- The backbone above a tracked robot: it carries the equipment deck and leads cables along under it.
- Datum: robot centre at the top of two support posts; x sideways, y to the rear.
- Posts: 12.7 mm thick, each with two M6 threads at x ±10.5, y ±204.35.
- The tracks run 9 mm below the post tops.
- Deck plate on top: M4 screws at x ±30, y −178, −132, 55 and 205. An air sampler ahead of it is held by M4 screws at x ±30, y −294 and −208.
- Five 5 mm cables rise from below at y −94, through a push-in grommet made for a 20 mm hole. Four thinner ones run rearward to y 195.
- About 12 kg of equipment, with shocks of 3 g.
- Splashes and dust.
- 6 a year.

A beam and a separate cable duct would stack up height under a tall load. An open channel does both jobs: the deck plate closes it and the cables lie inside.

Channel with walls thicker than its floor, in this size, is no stock section, and a die of its own doesn't pay at six a year. So I saw extruded 6063 flat bar, 70 mm wide and 20 mm high, mill a groove 50 mm wide and 15 mm deep along its whole length, and drill and tap it. The walls are 10 mm thick so that M4 threads fit into their tops at x ±30. The floor is 5 mm, enough under the M6 heads. Inside, 50 x 15 mm is left for cables, and a 20 mm hole lets the trunks up.

The length is 582 mm, from y −302 to 280, so the front end reaches under the sampler's screws.

With the whole 12 kg at mid-span and 3 g, 353 N on a 409 mm span gives 36 N m. Through a pair of screw holes that is about 32 MPa, far below yield.

The model, in build123d:

```python
"""Deck beam."""

from build123d import *

HULL_Y = 198
POST_T = 12.7
POST_BOLT_X = 10.5
GLAND_Y = -94
GROMMET_D = 20
BEAM_HIGH = 20
BEAM_WIDE = 70
BEAM_WALL = 10
BEAM_FLOOR = 5
BEAM_FROM = -302
BEAM_TO = 280
BEAM_SCREW_X = (BEAM_WIDE - BEAM_WALL) / 2
BOX_SCREW_Y, DECK_SCREW_Y = (-178, -132), (55, 205)
SAMPLER_Y = -251
BED_SCREW = 43
METRIC = {2: (0.4, 2.4), 3: (0.5, 3.4), 4: (0.7, 4.5), 5: (0.8, 5.5), 6: (1, 6.6)}
UP = (0, 0, 1)
CUT = Mode.SUBTRACT


def facing(at, way=UP):
    """A place on a face; way points out of the metal, as a screw's head does."""
    return Plane(origin=at, z_dir=way).location


def on_face(points, z, way=UP):
    return [facing((x, y, z), way) for x, y in points]


def corners(size, edge=0, centre=(0, 0)):
    return [(centre[0] + i * (size[0] / 2 - edge), centre[1] + j * (size[1] / 2 - edge)) for i in (-1, 1) for j in (-1, 1)]


def half_section(points):
    """The face that is revolved about z, from corners (diameter, z) or (diameter, z, chamfer)."""
    spots, outline = [Vector(p[0] / 2, 0, p[1]) for p in points], []
    for k, p in enumerate(points):
        near = (spots[k - 1], spots[(k + 1) % len(spots)])
        outline += [spots[k] + (n - spots[k]).normalized() * p[2] for n in near] if len(p) > 2 else [spots[k]]
    return Face(Wire.make_polygon(outline))


def hole(places, d, depth):
    with Locations(*places):
        Cylinder(d / 2, depth, align=(Align.CENTER, Align.CENTER, Align.MAX), mode=CUT)


def shaped_hole(places, points):
    with Locations(*places):
        add(Solid.revolve(half_section(points), 360, Axis.Z), mode=CUT)


def clearance_hole(places, size, depth):
    hole(places, METRIC[size][1], depth)


def tapped_hole(places, size, depth):
    """A blind thread; the drill goes three pitches further."""
    core, floor = size - METRIC[size][0], depth + 3 * METRIC[size][0]
    shaped_hole(places, [(0, 0), (size, 0), (size, -depth), (core, -depth), (core, -floor), (0, -floor - 0.3 * core)])


def flat_face(points):
    return Face(Wire.make_polygon([(x, y, 0) for x, y in points]))


BEAM_SECTION = [(i * x, z) for i, half in ((1, 1), (-1, -1)) for x, z in [(BEAM_WIDE / 2, 0), (BEAM_WIDE / 2, BEAM_HIGH), (BEAM_WIDE / 2 - BEAM_WALL, BEAM_HIGH), (BEAM_WIDE / 2 - BEAM_WALL, BEAM_FLOOR)][::half]]
POST_BOLTS = corners((2 * POST_BOLT_X, 2 * HULL_Y + POST_T))
BOX_SCREWS, DECK_SCREWS = ([(i * BEAM_SCREW_X, y) for y in rows for i in (-1, 1)] for rows in (BOX_SCREW_Y, DECK_SCREW_Y))
BED_HOLES, BED_SCREWS = (corners((2 * BEAM_SCREW_X, 2 * BED_SCREW), 0, (0, y)) for y in (0, SAMPLER_Y))

with BuildPart() as beam:
    extrude(Plane.XZ.offset(-BEAM_TO) * flat_face(BEAM_SECTION), BEAM_TO - BEAM_FROM, dir=(0, -1, 0))
    clearance_hole(on_face(POST_BOLTS, BEAM_FLOOR), 6, BEAM_FLOOR)
    hole(on_face([(0, GLAND_Y)], BEAM_FLOOR), GROMMET_D, BEAM_FLOOR)
    tapped_hole(on_face(BOX_SCREWS + DECK_SCREWS + BED_SCREWS, BEAM_HIGH), 4, 12)

result = beam.part
```
